Cools six power semiconductors on the main board of a server power supply, 23 W in all. Air flows along the row at about 4 m/s and may be 60 °C. Datum: device mounting plane, board top, and the first device's screw; distances in mm.
- M3 screws 19.5 above the board, at 0, 12, 22.8, 36.8, 54.3 and 71.3 along the row. They reach up to 4.2 into the sink.
- The first three devices are 10 wide, the others 16 wide and up to 25.7 high.
- The board has two holes for 2 mm solder pins, 3.6 behind the mounting plane, at 24.8 and 74.8 along the row. They hold the sink and tie it to primary ground.
- Room: 12.5 behind the mounting plane, 7.3 in front of it (5.8 in the lowest 8 above the board), 32.9 above the board, and from -9 to 81 along the row.
- Output: 200,000 supplies a year, one sink in each.

The section is the same all along the row, so I extrude it in 6063-T6, saw it to 85 mm, then drill and tap. The fins run with the air.

A 4 mm web carries the devices. Behind it are seven fins, 1.2 mm thick and 5.2 long, with gaps of 3.2 mm, and a lip reaches 6 mm forward over the devices. Together they offer about 9,800 mm². With an assumed 50 W/m²K, 23 W warms the sink by 23 / (50 × 0.0098) = 47 K; that has to be measured.

The web is too thin for the screws, so a rib behind the screw line makes it 5.2 mm. The screw line lies midway between two fins, and the tapped holes run out between them.

A foot 4.4 mm wide stands on the board. Its two holes are 1.95 mm, a press fit for knurled 2 mm pins. At 31.1 mm high, the sink stays 1.8 mm below the room's top.

The model, in CadQuery:

```python
"""Heat sink. Finned web that carries the bridge, the boost stage and the half bridge; its pins tie it to primary ground."""

import cadquery as cq

SINK_X, SINK_Y, SINK_WEB, SINK_THREAD, SINK_FOOT = 14, (42, 127), 4, 5.2, 4.4
FIN_T, FIN_L, FIN_PITCH, FINS, HOOD_L = 1.2, 5.2, 4.4, 7, 6
SINK_PINS = [(10.4, 72), (10.4, 122)]
PIN_HOLE = 1.95
PIN_DEPTH = 4
DEVICE_HOLE = 19.5
SINK_H = DEVICE_HOLE + 2.5 * FIN_PITCH + FIN_T / 2
DEVICES = {"live leg": (47.2, "TO-220AB"), "neutral leg": (59.2, "TO-220AB"), "boost diode": (70, "TO-220AC"),
           "boost switch": (84, "TO-247"), "high switch": (101.5, "TO-247"), "low switch": (118.5, "TO-247")}


def span(x0, x1, z0, z1):
    """A bar over the sink's length, between two pairs of coordinates."""
    return (
        cq.Workplane("XZ", origin=(0, SINK_Y[1], 0))
        .moveTo((x0 + x1) / 2, (z0 + z1) / 2)
        .rect(x1 - x0, z1 - z0)
        .extrude(SINK_Y[1] - SINK_Y[0])
    )


def sink_body():
    """The extruded section; z = 0 is the board's top, x = 14 the devices' mounting plane, and y = 47.2 the first device's screw."""
    web, tips, foot = SINK_X - SINK_WEB, SINK_X - SINK_WEB - FIN_L, SINK_PINS[0][0]
    body = (
        span(web, SINK_X, 2, SINK_H)
        .union(span(foot - SINK_FOOT / 2, foot + SINK_FOOT / 2, 0, PIN_DEPTH))
        .union(span(SINK_X - SINK_THREAD, web, DEVICE_HOLE - FIN_PITCH / 2, DEVICE_HOLE + FIN_PITCH / 2))
    )
    for k in range(FINS):
        body = body.union(span(tips, web, SINK_H - k * FIN_PITCH - FIN_T, SINK_H - k * FIN_PITCH))
    body = body.union(span(SINK_X, SINK_X + HOOD_L, SINK_H - FIN_T, SINK_H))
    return body.edges("|Y").fillet(0.5)


device_holes = (
    cq.Workplane("YZ", origin=(SINK_X, 0, 0))
    .pushPoints([(y, DEVICE_HOLE) for y, package in DEVICES.values()])
    .circle(1.5)
    .extrude(-SINK_THREAD)
)
pin_holes = cq.Workplane("XY").pushPoints(SINK_PINS).circle(PIN_HOLE / 2).extrude(PIN_DEPTH)

result = sink_body().cut(device_holes).cut(pin_holes)
```
